This block ties a horizontal rail to an upright cross axle in the hips of a toy robot. The axle is 4.7 mm over its tips, with 1.8 mm arms. A friction pin for 4.9 mm holes crosses at right angles, 8 mm behind the axle, and comes from the rail, whose face lies 4.1 mm from the axle's centre line. The pin's collar, 5.9 mm across, stands 0.9 mm out of that face, and its bead, 5.2 mm across, lies 7.4 mm from it. Pieces above and below on the axle leave 8.3 mm of height. For other figures from the same kit, a second parallel axle must fit 16 mm from the first. Pulling the pin out takes about 12 N. Yearly quantity: 100,000.

Three holes in a row, 8 mm apart, answer the brief: a cross hole, a pin hole at right angles to it, and another cross hole. The part is symmetrical, so either end can take the upright.

Each cross hole sits in a round barrel, 7.6 mm across and 7.6 mm long, which fits between the pieces above and below and leaves 0.3 mm to the rail. The holes are tightest in the middle, where they grip two tips of the axle by 0.04 mm, and open slightly toward both mouths so that the cores draw.

The pin has a barrel of its own, also 7.6 mm long, recessed at both mouths for its collar and bead. Between the barrels the body is only 4.4 mm thick. A full square block would be heavier and would sink as it cools. ABS keeps the grip sizes close.

The part in CadQuery (millimetres):

```python
"""Double cross block. Two round barrels with cross holes along y, and a pin barrel along z between them."""

from math import radians, tan
import cadquery as cq

M = 8  # one module of the grid
BEAM_W = 7.4
BLOCK = 7.6  # length of all three barrels, and diameter of the two with cross holes
HOLE, RECESS = 4.9, 6.1
PLAY, GRIP = 0.2, 0.04  # of what turns and of what is pushed together; for the cross grips, the moulds are matched to 0.01 a piece
LAND, STRAIGHT = 6.2, 3  # length of a pin hole between its two recesses, and of its middle that has no draft
AXLE_D = HOLE - PLAY
CROSS_D, CROSS_FREE, CROSS_ARM = AXLE_D - GRIP, AXLE_D + GRIP, 1.84  # a cross hole is oval, so that its wall springs: 10 to 20 N push an axle in
DRAFT = 0.6
SLOPE = tan(radians(DRAFT))


def pin_hole(length=M, land=LAND):
    """A pin hole along z, with a recess for a collar or lip at each mouth."""
    upper = [
        (HOLE / 2, min(STRAIGHT, land - 1) / 2),
        (HOLE / 2 + SLOPE * land / 2, land / 2),
        (RECESS / 2 - 0.02, land / 2),
        (RECESS / 2, length / 2),
        (0, length / 2),
    ]
    lower = [(x, -z) for x, z in reversed(upper)]
    return cq.Workplane("XZ").polyline(upper + lower).close().revolve(360, (0, 0, 0), (0, 1, 0))


def cross_arm(d, length):
    """One arm of a cross hole, lying along x, with its walls and round ends drafted from the middle."""
    h = length / 2
    w, r = CROSS_ARM / 2, d / 2
    w_end, r_end = w + SLOPE * h, r + SLOPE * h
    # the seam of the round is turned away from the ends of the arm
    core = (
        cq.Workplane("XZ")
        .polyline([(0, -h), (r_end, -h), (r, 0), (r_end, h), (0, h)])
        .close()
        .revolve(360, (0, 0, 0), (0, 1, 0))
        .rotate((0, 0, 0), (0, 0, 1), 45)
    )
    return (
        cq.Workplane("YZ")
        .polyline([(w, 0), (w_end, h), (-w_end, h), (-w, 0), (-w_end, -h), (w_end, -h)])
        .close()
        .extrude(M / 2, both=True)
        .intersect(core)
    )


def cross_hole(length=M):
    """A cross hole along z, tightest at its middle: it grips the axle along y, and is clear of it along x."""
    grip = cross_arm(CROSS_D, length).rotate((0, 0, 0), (0, 0, 1), 90)
    return cross_arm(CROSS_FREE, length).union(grip)


barrels = (
    cq.Workplane("XZ")
    .pushPoints([(0, 0), (2 * M, 0)])
    .circle(BLOCK / 2)
    .extrude(BLOCK / 2, both=True)
)
pin_barrel = cq.Workplane("XY").center(M, 0).circle(BEAM_W / 2).extrude(BLOCK / 2, both=True)
cross_y = cross_hole().rotate((0, 0, 0), (1, 0, 0), -90)

result = (
    cq.Workplane("XY")
    .box(2 * M, BLOCK, 4.4)
    .translate((M, 0, 0))
    .union(pin_barrel)
    .union(barrels)
    .cut(cross_y)
    .cut(cross_y.translate((2 * M, 0, 0)))
    .cut(pin_hole().translate((M, 0, 0)))
)
```
